Crews take the drone's nose off at every battery change. Your piece is its right half, later bonded to a left half along the centre plane.

Measure forward from the seam where the nose meets the pod, and up from the keel's outside. At the seam the nose is an ellipse, 216 wide and 261 high. It closes in elliptic curves to a point 274 mm forward and 117 mm up.

A fixed ring reaches 11 mm forward of the seam, its face 1.35 mm under the outside; the nose slides over it. One quarter-turn stud, 6 mm across, passes through at 30 mm forward, 133 mm up, into a tongue of the ring that is 26 mm high and reaches 40 mm forward.

Underneath, the pod's foam landing strip, 60 mm wide at its front, reaches 20 mm forward of the seam and lies against the nose.

An air scoop sits across the crown. In side view its outline has corners at (188, 237), (163, 196), (81, 208) and (50, 264).

Ram pressure is 270 Pa. Rain gets in at the scoop. Build rate: 100 a year.

This cover is handled daily and lightly loaded: 270 Pa over the nose's whole front is only about 12 N. Toughness and low weight matter more than strength.

I vacuum-form it from 1.5 mm ASA in a hollow tool. Splitting the nose on its centre plane lets each half draw out sideways, where a one-piece nose would be a deep pocket and thin badly at its tip. The wall comes out near 1.02 mm. Over the ring that leaves 0.33 mm, enough to slide without rattling far.

The scoop's opening is routed after forming, with 6 mm corners so that cracks don't start there. It runs out through the crown, and the scoop itself will bridge both halves.

The stud's hole is 6.5 mm. Water that enters leaves by a 4 mm drain near the keel, 24 mm ahead of the seam, where the nose is close to its lowest. At 21 mm the landing strip would cover the rear 1 mm of that hole; at 24 mm the hole clears the strip by 2 mm.

The part in CadQuery (millimetres):

```python
"""Right nose cowl.

x runs aft from a point 100 mm behind the seam, y to the right from the centre plane, z up from 6 mm under the keel's outside.
"""

import math
import cadquery as cq

SEAM = 0.09  # half the bond line between two shells
DRAIN = 4
POD_NOSE, POD_TAIL, POD_NOSE_Z, POD_TAIL_Z, POD_BOTTOM, POD_TOP = -374, 777, 123, 146, 6, 276
POD_HALF = 110
POD_RUNS = {"top": (414, 437, 2.6), "bottom": (250, 477, 2.9), "side": (340, 447, 2.6)}  # length of the nose's ellipse, length and power of the tail's curve
POD_WALL = 1.02
FRONT_SEAM = -100
LATCH = (-130, 139)
STUD_D = 6
POD_DRAIN, DRAIN_Y = -124, 14  # the nose's drain clears the landing strip by 2
SCOOP = ((-288, 243), (-263, 202), (-181, 214), (-150, 270))  # its edge in the side view; it lies across the nose's crown


def shifted(points, by):
    """A line of points, moved to its right."""
    out = []
    for k, (x, z) in enumerate(points):
        (xa, za), (xb, zb) = points[max(k - 1, 0)], points[min(k + 1, len(points) - 1)]
        step = math.hypot(xb - xa, zb - za)
        out.append((x + by * (zb - za) / step, z - by * (xb - xa) / step))
    return out


def pod_line(name, inset):
    """The pod's back, belly or flank: an elliptic nose, a straight, and a pointed tail."""
    nose, tail, power = POD_RUNS[name]
    front, full, rear = {"top": (POD_NOSE_Z, POD_TOP, POD_TAIL_Z), "bottom": (POD_NOSE_Z, POD_BOTTOM, POD_TAIL_Z), "side": (0, POD_HALF, 0)}[name]
    turns = [k * math.pi / 600 for k in range(301)]
    points = [(POD_NOSE + nose * (1 - math.cos(t)), front + (full - front) * math.sin(t)) for t in turns]
    points += [(POD_TAIL - tail * (1 - k / 300), full + (rear - full) * (k / 300) ** power) for k in range(301)]
    return shifted(points, -inset if name == "bottom" else inset)


def pod_at(x, inset=0.0):
    """Middle height, half height and half width of the pod's elliptic section."""
    def reach(name):
        line = pod_line(name, inset)
        (xa, va), (xb, vb) = next(pair for pair in zip(line, line[1:]) if pair[1][0] >= x)
        return va + (vb - va) * (x - xa) / (xb - xa)

    top, bottom = reach("top"), reach("bottom")
    return (top + bottom) / 2, (top - bottom) / 2, reach("side")


def pod_y(x, z):
    middle, high, wide = pod_at(x)
    return wide * math.sqrt(max(1 - ((z - middle) / high) ** 2, 0))


def pod_frame(x, z):
    """A frame on the pod's right flank: x aft, z outward."""
    on = lambda dx, dz: cq.Vector(x + dx, pod_y(x + dx, z + dz), z + dz)
    aft, up = on(1, 0) - on(-1, 0), on(0, 1) - on(0, -1)
    return cq.Plane(on(0, 0), aft.normalized(), up.cross(aft).normalized())


def pod_loft(xs, inset):
    sections = []
    for x in xs:
        middle, high, wide = pod_at(x, inset)
        edge = cq.Edge.makeEllipse(high, wide, cq.Vector(x, 0, middle), cq.Vector(1, 0, 0), cq.Vector(0, 0, 1))
        sections.append(cq.Wire.assembleEdges([edge]))
    return cq.Workplane(obj=cq.Solid.makeLoft(sections))


def pod_body(inset=0.0):
    """The whole pod, its sections closer together toward the nose."""
    start, end = POD_NOSE + inset + 0.05, POD_TAIL - 3 - 1.6 * inset
    return pod_loft([start + (end - start) * (1 - math.cos(k / 48 * math.pi * 0.7)) / (1 - math.cos(math.pi * 0.7)) for k in range(49)], inset)


front, rear = POD_NOSE - 5, FRONT_SEAM - 2 * SEAM
half = (
    cq.Workplane("XY")
    .box(rear - front, 2 * POD_HALF - SEAM, 400, centered=False)
    .translate((front, SEAM, 0))
)

middle, high, wide = pod_at(POD_DRAIN)
drain_z = middle - high * math.sqrt(1 - (DRAIN_Y / wide) ** 2)
drain = (
    cq.Workplane("XY", origin=(POD_DRAIN, DRAIN_Y, drain_z))
    .circle(DRAIN / 2)
    .extrude(5, both=True)
)

scoop_outline = cq.Sketch().polygon([*SCOOP, SCOOP[0]]).vertices().fillet(6)
scoop = cq.Workplane("XZ").placeSketch(scoop_outline).extrude(-2 * POD_HALF)

stud = cq.Workplane(pod_frame(*LATCH)).circle((STUD_D + 0.5) / 2).extrude(5, both=True)

result = (
    pod_body()
    .intersect(half)
    .cut(pod_body(POD_WALL))
    .cut(drain)
    .cut(scoop)
    .cut(stud)
)
```
